The front cuff's flap on a hand-opening glove reaches up over the back panel, and its tip must be held down there. Take the tip's middle as datum: the flap is 34 mm wide and comes in from the thumb side, its last 12 mm lie flat, and its 30 mm wide hook tape ends 3 mm before the tip. The panel below is woven cloth, and this piece is fastened to it. The panel's edge runs aslant under the flap: 5.6 mm behind the tip on the elbow side, 10 mm at the middle and 16 mm on the hand side. The main closure's loop pile comes out from under that edge, as wide as the flap and 2 mm below the panel's face. The main closure lies further down the flap, so this one mainly keeps the tip from lifting, with about 15 N along the flap. The wearer peels it open every day, and it is washed by hand. Make 400 a year.

What the hooks need is a small area of loop pile. I cut it from 1.5 mm loop fabric, as wide as the flap at 34 mm, so that no hook lands beside it on the woven panel.

Along the flap it is 17 mm long: 14 mm under the flap and 3 mm beyond the tip. The flap lies flat over its last 12 mm and the hook tape stops 3 mm short of the tip, so 9 x 30 mm is engaged, or 2.7 cm². At about 6.5 N for each square centimetre, an estimate to be tested, that holds about 18 N. The 3 mm in front take up a cuff that is closed a little tighter.

The patch can't be sewn to the panel alone: it hangs over the panel's slanting edge by 4 mm at its middle and by 8.4 mm at its corner on the elbow side. Only about 2.1 cm² of the hooks lie over the panel, which would hold 13 N of the 15 N, so the overhang can't simply be cut off. Sewn straight down to the main closure's pile, it would lie 2 mm too low for the hooks to be sure of it.

So I fill the step with a triangle of the flap's 2 mm fabric, 27 mm long on the patch's thumb side and 8 mm on its elbow side. It stays 0.4 to 1 mm clear of the panel's edge, and the patch lies level under all 2.7 cm² of hooks. The seam runs all round, 2 mm inside the patch's edge: through the panel, and beyond it through the filler and the main closure's pile. The patch is therefore sewn on after that pile. The pile gives a little under the filler, so the hold is to be tested on the glove itself.

The two corners beyond the tip are rounded to 3 mm, because that edge lies open and a square corner would lift first.

The model, in CadQuery:

```python
"""Top loop patch with its filler, as they lie on the glove: X along the arm to the fingers, Y to the thumb, Z out of the back of the hand.

The origin is on the panel's crown. The middle of the flap's tip is at (0, 28, -1.2), and the flap falls from there to the thumb side at 22 degrees.
"""

import cadquery as cq

STRAP_W = 34
STRAP_T = 2
PATCH_T = 1.5
PATCH_CORNER = 3
HOOK_T = 1
FLAP_BEND, FLAP_TIP = cq.Vector(0, 43.5, -7.4), cq.Vector(0, 28, -1.2)  # the last leg of the front flap
TOP_PATCH = (-14, 3)  # from the front flap's tip
FILLER_L, FILLER_W, FILLER_T = 27, 8, 2  # a triangle of the flap's fabric, under the patch where it overhangs the panel: on the thumb side, on the elbow side, thickness

way = (FLAP_TIP - FLAP_BEND).normalized()
down = cq.Vector(1, 0, 0).cross(way)

# The patch's underside, from its thumb-side end; local Y runs up the flap
underside = cq.Plane(
    origin=FLAP_TIP + way * TOP_PATCH[0] + down * (STRAP_T / 2 + HOOK_T + PATCH_T),
    xDir=(1, 0, 0),
    normal=down,
)

patch = (
    cq.Workplane(underside)
    .move(0, (TOP_PATCH[1] - TOP_PATCH[0]) / 2)
    .rect(STRAP_W, TOP_PATCH[1] - TOP_PATCH[0])
    .extrude(-PATCH_T)
    .edges(cq.selectors.ParallelDirSelector(down))
    .edges(">Z")
    .fillet(PATCH_CORNER)
)

# the filler, on the patch's underside
filler = (
    cq.Workplane(underside)
    .polyline([(-STRAP_W / 2, 0), (FILLER_L - STRAP_W / 2, 0), (-STRAP_W / 2, FILLER_W)])
    .close()
    .extrude(FILLER_T)
)

result = patch.union(filler)
```
